Design the seat for each end of a track-tensioning spring on a small outdoor crawler; one part must serve both ends, 800 a year. The die spring is 25 mm outside, 12.5 mm inside and 51 mm long when free, with 44 N/mm, and works at 39 mm. At one end an M8 stud stands 13 mm out of the side of a round 40 mm foot, on the spring's axis. At the other, the end of an M8 jack screw pushes along the same axis and turns during adjustment. When the track takes a knock, the spring may shorten by 6 mm more and then has to stop solidly. A drive that stalls can push with 1,260 N in all. A flat plate lies 17 mm from the axis. Expect water and grit.

The spring works at 12 × 44 = 528 N, and at the stop 18 × 44 = 792 N. I make the seat the stop as well: its 12 mm spigot reaches 16.5 mm into the spring, so two of them leave 39 − 33 = 6 mm before they meet.

The 8.2 mm hole is 12 mm deep, one less than the stud stands out. The stud therefore bears on the hole's floor and the rim stays clear of the foot. The jack screw bears on the same floor, well inside the spring, which saves length and keeps the push central. The wall round the hole then works in tension, at 792 / 60 mm² = 13 MPa. Beyond the floor the nose is solid for 7.5 mm and takes what the spring doesn't, up to 1,260 − 792 = 468 N.

A 24 mm flange, 3 mm thick, carries the coil and stays inside its outline. It is turned from 7075 bar, with a flat-bottomed hole, and black anodised.

The model, in build123d:

```python
"""Spring seat. z = 0 under the spring; the jack screw, or the stud in the axle's foot, bears on the floor of its hole."""

from build123d import *

LEAD = 0.5
SENSOR_D = 18
CLEAR = {3: 3.4, 4: 4.5, 5: 5.5, 6: 6.6, 8: 8.2, 10: 10.5, 12: 12.5, SENSOR_D: 18.5}
SPRING_D = 25
SPRING_BORE = 12.5
SPRING_L = 39
SEAT_FLANGE, SEAT_DEPTH, RECOIL = 3, 12, 6  # the two seats meet at 790 N, before the spring is solid or the track slack enough to jump a tooth
JACK_D = 8


def outline(*corners, plane=Plane.XY):
    """A polygon; a third number rounds that corner."""
    with BuildSketch(plane) as sketch:
        Polygon(*[corner[:2] for corner in corners], align=None)
        for x, y, radius in (corner for corner in corners if len(corner) > 2):
            fillet(sketch.vertices().sort_by_distance((x, y, 0))[0], radius)
    return sketch.sketch


def half_section(outside, inside=(), start=0, lead=LEAD):
    """A turned piece from rows of (diameter, up to z), its outer corners chamfered."""
    def stairs(rows):
        return [(d / 2, z) for (d, top), (_, foot) in zip(rows, [(0, start), *rows]) for z in (foot, top)]

    corners = [Vector(*p) for p in stairs(outside) + stairs(inside or [(0, outside[-1][1])])[::-1]]
    points = []
    for a, b, c in zip(corners[-1:] + corners, corners, corners[1:] + corners[:1]):
        cut = min(lead, 0.4 * (a - b).length, 0.4 * (c - b).length) if b.X and (b - a).cross(c - b).Z > 0 else 0
        points += [b + (a - b).normalized() * cut, b + (c - b).normalized() * cut] if cut else [b]
    return outline(*[(p.X, p.Y) for p in points], plane=Plane.XZ)


def turned(outside, inside=(), start=0, lead=LEAD):
    with BuildPart() as piece:
        revolve(half_section(outside, inside, start, lead), Axis.Z)
    return piece.part


top = (SPRING_L - RECOIL) / 2

result = turned([(SPRING_D - 1, 0), (SPRING_BORE - 0.5, top)], [(CLEAR[JACK_D], SEAT_DEPTH - SEAT_FLANGE), (0, top)], start=-SEAT_FLANGE)
```
